- Closes a tubular glass piston and joins it to a connecting rod, in a small hot-air engine.
- Datum: the glass's end on the gas side. Distances run toward the crank.
- Glass piston: 12 mm outside, 9 mm bore, 16 mm long. It must not be split by heat.
- On the gas side the cylinder, 12 mm bore, is clear for 3.5 mm at dead centre.
- Wrist pin: 2 × 8 mm dowel at 11.5 mm, slid in by hand before the glass goes on.
- Connecting rod: 1 mm thick, end radius 2.2 mm. It swings 5° each way, and 4° sideways for removal.
- Gas: 0.3 bar either way, giving 3.4 N on the piston and 1.5 N on the glass's own end. The joint must not leak.
- Up to 80 °C and 1,500 rpm, without oil.
- Make 10,000 a year.

Glass and metal grow differently, so the core must not fill the bore. I turn it from aluminium 6061 to 8.8 mm, which leaves 0.1 mm a side. Warming by 60 °C adds only 8.8 × 23×10⁻⁶ × 60 = 0.012 mm to its diameter.

Two silicone O-rings of 1.5 mm cord bridge the gap. Their grooves are 2 mm wide with a 6.6 mm root, which squeezes the cord by 20%. The rings seal, centre the glass and hold it by friction, with no glue.

A flange 10.5 mm across and 0.8 mm thick stops the glass, and leaves 2.7 mm of the 3.5 mm that is clear.

For the rod, a 1.5 mm slot is milled from the open end to 3.5 mm past the pin, stopping 1.4 mm short of the second groove. The pin slides into a 2.03 mm hole. The glass then covers both its ends, so it needs no clip.

The part in CadQuery (millimetres):

```python
"""Piston core."""

import cadquery as cq

GLAND_W = 2
GLAND_DEPTH = 1.2
BORE = 12
PISTON_BORE = 9
WRIST_AT, CORE_L = 11.5, 14.5  # from the piston's crown
CORE_D, PISTON_SEALS = 8.8, (2.2, 5.6)  # two O-rings carry the glass, so that the warm core grows freely inside it
CROWN_D, CROWN_T = 10.5, 0.8  # the glass is pushed up to this flange
PIN_D = 2  # ISO 8734 hardened pins
WRIST_HOLE = PIN_D + 0.03
SLOT_W = 1.5
SLOT_PAST = 3.5  # the slot's depth past the pin


# Shuts the glass piston and carries the wrist pin; the glass begins at z = 0
crown = cq.Workplane("XY").circle(CROWN_D / 2).extrude(-CROWN_T)
glands = (
    cq.Workplane("XZ")
    .pushPoints([(PISTON_BORE / 2, z) for z in PISTON_SEALS])
    .rect(2 * GLAND_DEPTH, GLAND_W)
    .revolve(360, (0, 0, 0), (0, 1, 0))
)
slot = (
    cq.Workplane("XY", origin=(0, 0, WRIST_AT - SLOT_PAST))
    .rect(BORE, SLOT_W)
    .extrude(CORE_L)
)
wrist_hole = (
    cq.Workplane("XZ", origin=(0, 0, WRIST_AT))
    .circle(WRIST_HOLE / 2)
    .extrude(BORE, both=True)
)
core = (
    cq.Workplane("XY")
    .circle(CORE_D / 2)
    .extrude(CORE_L)
    .faces(">Z")
    .edges()
    .chamfer(0.3)
    .union(crown)
    .cut(glands)
    .cut(slot)
    .cut(wrist_hole)
)

result = core
```
